- A robot's lower arm needs a post that carries a rubber-like sleeve; the sleeve strikes a fixed stop if the arm overruns.
- Datum: the flat seat on the arm.
- Arm: below the seat a 28 mm H7 bore, 8 mm deep, then an M16 thread on the same axis.
- Sleeve: polyurethane, 28 mm bore, 48 mm outside, 40 mm long, ending 46 mm above the seat. It is renewed after a crash.
- Nothing may stand out past the sleeve's end.
- Load: 170 J, an estimated 55 kN from the side, spread from 14 to 46 mm above the seat at the rear stop, but only from 33 to 46 mm at the forward one.
- Workshop air with coolant mist.
- One per robot, 1,500 robots a year.

The blow comes from the side, so a pilot locates the post and a wide collar keeps it from tipping. All of it is round, and it is turned from 34CrNiMo6 bar, quenched and tempered to yield at 800 MPa or more, and blackened.

The 27.96 mm pilot is 7.5 mm long in its 8 mm bore, so the 48 mm collar always seats. A 16.5 mm hole takes an M16 screw of class 12.9. With about 130 kN of preload at the collar's 24 mm radius, the joint tips at 3.1 kN·m, so long as the collar is stiff; the blow makes 55 × 0.030 = 1.65 kN·m at the rear stop and 55 × 0.0395 = 2.2 kN·m at the forward one. That takes a collar 12 mm thick. At 6 mm, tightening the screw alone would put 130,000 / (2π × 14.3 × 6) = 240 MPa of shear round the post, where plain C45 yields at about 215. The blow leaves only about half of the collar pressed to the seat, which doubles the shear: to 480 MPa at 6 mm, but to 240 at 12, where this steel yields at about 460.

The collar carries the sleeve's foot, and ends 2 mm short of where the rear stop begins. The sleeve's designer is asked for a length of 34 mm instead of 40, so that the sleeve still ends 46 mm above the seat, and for a 1 mm chamfer at the foot of its bore, to clear the radius at the post's root. The post above the collar is 28.6 mm, so the sleeve grips by 0.6 mm. It stops 30 mm above the seat, which leaves 16 mm for the screw's head inside the sleeve.

At 55 kN on the rear stop the post's root sees 55,000 × 18 / 2,042 = 485 MPa of bending, on top of 300 MPa of compression from the preload. That is 785 MPa, where plain C45 yields at about 370 and this steel at 800. The root has a 1 mm radius, since a sharp corner would raise the stress further. The margin is only 2%, on an estimated blow, and the skin of the radius yields before the rest. After such a crash the post must be checked and renewed with the sleeve.

The designer of the stops is asked to widen the forward one by 19 mm, to begin 14 mm above the seat as the rear one does; the post then takes half of that blow too. Until that is done, the whole blow there lands past the post's end, on the screw's head, and the root sees 740 + 300 = 1,040 MPa, which bends the post.

The model, in CadQuery:

```python
"""Buffer: the post, without its sleeve. z = 0 is the floor of the arm's bore, so the seat is at z = 8; z points away from the arm."""

import cadquery as cq

PLAY = 0.04
LEAD_IN = 0.5

BUFFER_D = 48
BUFFER_POST, BUFFER_PILOT, BUFFER_COLLAR, BUFFER_TOP = 28, 8, 12, 30
BUFFER_ROOT = 1  # the radius where the post meets its collar
BUFFER_BORE = 16.5
BUFFER_FOOT = 0.5

# pilot, collar and post, with the bore for the screw
buffer = (
    cq.Workplane("XY", origin=(0, 0, BUFFER_FOOT))
    .circle((BUFFER_POST - PLAY) / 2)
    .extrude(BUFFER_PILOT - BUFFER_FOOT)
    .faces(">Z").workplane()
    .circle(BUFFER_D / 2)
    .extrude(BUFFER_COLLAR)
    .faces(">Z").workplane()
    .circle((BUFFER_POST + 0.6) / 2)
    .extrude(BUFFER_TOP - BUFFER_COLLAR)
    .faces(">Z").workplane()
    .hole(BUFFER_BORE)
)

# a chamfer on each outer corner: both ends, then the rims of the collar
buffer = buffer.faces("<Z or >Z").edges().chamfer(LEAD_IN)
buffer = buffer.edges(cq.selectors.RadiusNthSelector(-1)).chamfer(LEAD_IN)

buffer = (
    buffer.edges("%CIRCLE")
    .filter(lambda e: abs(e.Center().z - BUFFER_PILOT - BUFFER_COLLAR) < 1e-3 and e.radius() < 0.6 * BUFFER_POST)
    .fillet(BUFFER_ROOT)
)

result = buffer
```
